Tall stems held in a felling head lean back against a hollow horn on top of its frame, and this plate is the horn's front. Take the front face and top edge of the frame's front plate as datum: the edge is 432 mm long, and about its middle the horn's two 15 mm side plates have outer faces 326 mm apart at the foot, drawing in to 134 mm at the top, and a fork-shaped plate lies across the horn 719 mm above the edge. A leaning bunch presses on the fork with up to 12.5 kN, a straight stem standing against the frame should not rub on the horn, and the yearly need is 150.

One 12 mm plate of S355, cut and bent once, closes the front of the horn.

From the foot it slopes back to a knee 86 mm behind the frame's face and 153 mm above the edge. From there it rises to the fork, coming forward again to 42 mm. Everything above the foot therefore lies behind the face, and a straight stem stays clear. The bend has a 40 mm inside radius, more than three times the thickness, which is gentle on S355.

The width follows the work. The foot is 430 mm wide, to spread the load along the frame's edge. The neck narrows to about 290 mm, still wider than the side plates, so there is a ledge to weld along. Just below the fork it flares to 594 mm and gives that plate a long line of support. No slots are cut near the edges, for no part passes through the plate and the ledge takes the weld without them. Slots 12 mm wide would serve nothing there: nearly halfway up, at 132 mm from the middle, they would lie about 8 mm outside the side plates, and near the foot, at 152 mm, they would straddle those plates' outer faces, just where the weld runs.

CAD program (CadQuery, mm):

```python
"""Horn front.

The foot is drawn lying flat. The origin is on the front face, at the middle of the foot's lower edge, 6 mm above the frame plate's top edge;
x runs up the foot's slope, y across the plate and z through it to the back.
"""

import math
import cadquery as cq

height = 3068
plate_t = 12
cheek_t = 25
horn_foot_z = 2324
horn_knee = (86, 2477)
horn_top_z = height - cheek_t
horn_front_top_x = 42

foot = (0, horn_foot_z + 6.1)
top = (horn_front_top_x, horn_top_z - 1)
inner = 40
foot_angle = math.atan2(horn_knee[1] - foot[1], horn_knee[0] - foot[0])
top_angle = math.atan2(top[1] - horn_knee[1], top[0] - horn_knee[0])
turn = top_angle - foot_angle
back = inner * math.tan(turn / 2)

# the blank's developed length, with the bend from knee[0] to knee[1]
begin = math.dist(foot, horn_knee) - back
knee = (begin, begin + turn * (inner + 0.5 * plate_t))
length = knee[1] + math.dist(horn_knee, top) - back


def s(z):
    """How far along the blank a height on the horn's front is."""
    rise = z - horn_knee[1]
    return knee[1] - back + rise * (math.sin(top_angle) - 0.077 * math.cos(top_angle))


def both_sides(half):
    """An outline from its half at positive y."""
    return [*half, *[(x, -y) for x, y in reversed(half)]]


def section(part):
    """The plate's cross-section, so far through the bend."""
    angle, y = turn * part, 160 + (157 - 160) * part
    corners = [(inner, -y), (inner, y), (inner + plate_t, y), (inner + plate_t, -y)]
    return cq.Wire.makePolygon(
        [cq.Vector(knee[0] + r * math.sin(angle), v, r * math.cos(angle) - inner) for r, v in corners],
        close=True,
    )


lower = (
    cq.Workplane("XY")
    .polyline(both_sides([(0, 215), (knee[0], 160)]))
    .close()
    .extrude(plate_t)
)

bend = cq.Workplane(obj=cq.Solid.makeLoft([section(n / 8) for n in range(9)]))

upper = (
    cq.Workplane("XY")
    .polyline(both_sides([(knee[1], 157), (s(2860), 145), (s(2955), 294), (length, 297)]))
    .close()
    .extrude(plate_t)
    .edges("|Z")
    .edges(">>X[1]")
    .fillet(110)
    .translate((knee[0] - knee[1], 0, 0))
    .rotate((knee[0], 0, -inner), (knee[0], 1, -inner), math.degrees(turn))
)

result = lower.union(bend, tol=1e-4).union(upper, tol=1e-4)
```
